- Carries one pair of wheels of a trolley that rolls inside a hollow crane rail.
- Datum: the trolley's mid-plane. Its body is a 16 mm thick aluminium blade with a 14 mm bore; the axle must stay fixed in it.
- On each side sits a 6000 ball bearing (10 x 26 x 8 mm), its inner face 17 mm from the mid-plane. It is held outward by a DIN 471 ring, 10 x 1 mm.
- The rail is 62 mm clear inside.
- If only two wheels touch, each bearing carries 740 N.
- The axle is pushed in from one side, past its own bearing seat.
- Dusty indoor air; 80 a year.

The axle does not turn, so a press fit in the blade is enough to hold it. The middle is 14.04 mm in a 14 mm bore. Beside it the shaft drops to 13.5 mm, so the leading end passes freely before the press fit begins.

Shoulders at 17 mm locate the bearings on 10 mm seats. The grooves start at 25 mm, right behind the 8 mm bearings, and are 9.6 mm in diameter and 1.1 mm wide. Each end stops at 29 mm, 2 mm short of the rail's wall.

The load acts 21 mm out. At the blade's face the bending is 740 x 13 = 9,620 Nmm, or 40 MPa; at the bearing shoulder it is 30 MPa. C45 carries both easily.

Every surface is round, so the piece is turned from both ends in a collet, then zinc plated.

CAD program (CadQuery, mm):

```python
"""Axle."""

import cadquery as cq

PRESS = 0.04  # interference in the blade's bore, on the diameter
TROLLEY_BLADE = 16
AXLE_SEAT = 14
AXLE = 10
WHEEL_BEARING_T = 8
WHEEL_BEARING_Y = 17
CLIP_GROOVE = 9.6
CLIP_WIDTH = 1.1
AXLE_END = 29


def round_piece(points):
    """A round piece about Z, from the (diameter, height) pairs of its half section."""
    return cq.Workplane("XZ").polyline([(d / 2, z) for d, z in points]).close().revolve(360, (0, 0), (0, 1))


clip = WHEEL_BEARING_Y + WHEEL_BEARING_T
shoulder = AXLE_SEAT - 0.5
half = [
    (AXLE_SEAT + PRESS, TROLLEY_BLADE / 2 - 0.5),
    (shoulder, TROLLEY_BLADE / 2 + 0.5),
    (shoulder, WHEEL_BEARING_Y - 0.3),
    (shoulder - 2 * 0.3, WHEEL_BEARING_Y),
    (AXLE, WHEEL_BEARING_Y),
    (AXLE, clip),
    (CLIP_GROOVE, clip),
    (CLIP_GROOVE, clip + CLIP_WIDTH),
    (AXLE, clip + CLIP_WIDTH),
    (AXLE, AXLE_END - 0.5),
    (AXLE - 2 * 0.5, AXLE_END),
    (0, AXLE_END),
]

result = round_piece([(d, -z) for d, z in half[::-1]] + half)
```
